Connects the upper ends of two resistance coils that stand side by side, buried in sand, so that the current goes up one and down the other.

- Each coil ends in a stainless steel band, 14.6 mm outside and 4 high. The band centres are 29 apart, which leaves 14.4 between them.
- The link is resistance-welded to the bands' facing sides, as a lap joint.
- A ceramic plate lies 7.2 above the bands' lower edges; stay under it.
- Current: 13 A in short pulses, 1.3 A rms.
- The coils run above 400 °C, and nobody can reach the joint again.

A staple of 1.5 mm nickel wire is all this needs. Nickel welds readily to stainless steel and stays soft enough to bend. To stand the heat it must be the low-carbon grade, nickel 201: the common nickel 200 is good only to about 315 °C, above which its carbon comes out as graphite and makes it brittle. The section is 1.77 mm², so a 13 A pulse gives 7.4 A/mm² and the mean current under 1 A/mm²: the link adds very little heat of its own.

The legs are 12.96 mm apart on their centres. Their outer sides then press 0.03 mm into the bands, which is the sink of the weld. Each leg starts at the band's lower edge and runs straight for 3.5 mm, so nearly the whole 4 mm band is available for the lap.

The crossbar's centre is 5.5 mm up. Its top reaches 6.25 mm, about 1 mm under the ceramic. The two bends have a 2 mm centre-line radius.

The part in FreeCAD (millimetres):

```python
"""Series link. Joins the upper bands, so that both leads leave at the cool end."""

import math

import FreeCAD as App
import Part
from FreeCAD import Vector

CORE_X = 14.5
CORE_D = 12.6
WIRE = 0.5
COIL_D = CORE_D + 2 * WIRE
BAND_T = 0.5
TAIL_D = 1.5
WELD_SINK = 0.03
LEAD_X = CORE_X - COIL_D / 2 - BAND_T - TAIL_D / 2 + WELD_SINK
LINK_H = 5.5
LINK_R = 2

bend_x = LEAD_X - LINK_R
bend_z = LINK_H - LINK_R
d = LINK_R * math.sqrt(0.5)

start = Vector(-LEAD_X, 0, 0)
left_low = Vector(-LEAD_X, 0, bend_z)
left_mid = Vector(-bend_x - d, 0, bend_z + d)
left_top = Vector(-bend_x, 0, LINK_H)
right_top = Vector(bend_x, 0, LINK_H)
right_mid = Vector(bend_x + d, 0, bend_z + d)
right_low = Vector(LEAD_X, 0, bend_z)
end = Vector(LEAD_X, 0, 0)

path = Part.Wire([
    Part.LineSegment(start, left_low).toShape(),
    Part.Arc(left_low, left_mid, left_top).toShape(),
    Part.LineSegment(left_top, right_top).toShape(),
    Part.Arc(right_top, right_mid, right_low).toShape(),
    Part.LineSegment(right_low, end).toShape(),
])
profile = Part.Wire([Part.makeCircle(TAIL_D / 2, start)])
link = path.makePipeShell([profile], True, False)

result = link
Part.show(result)
```
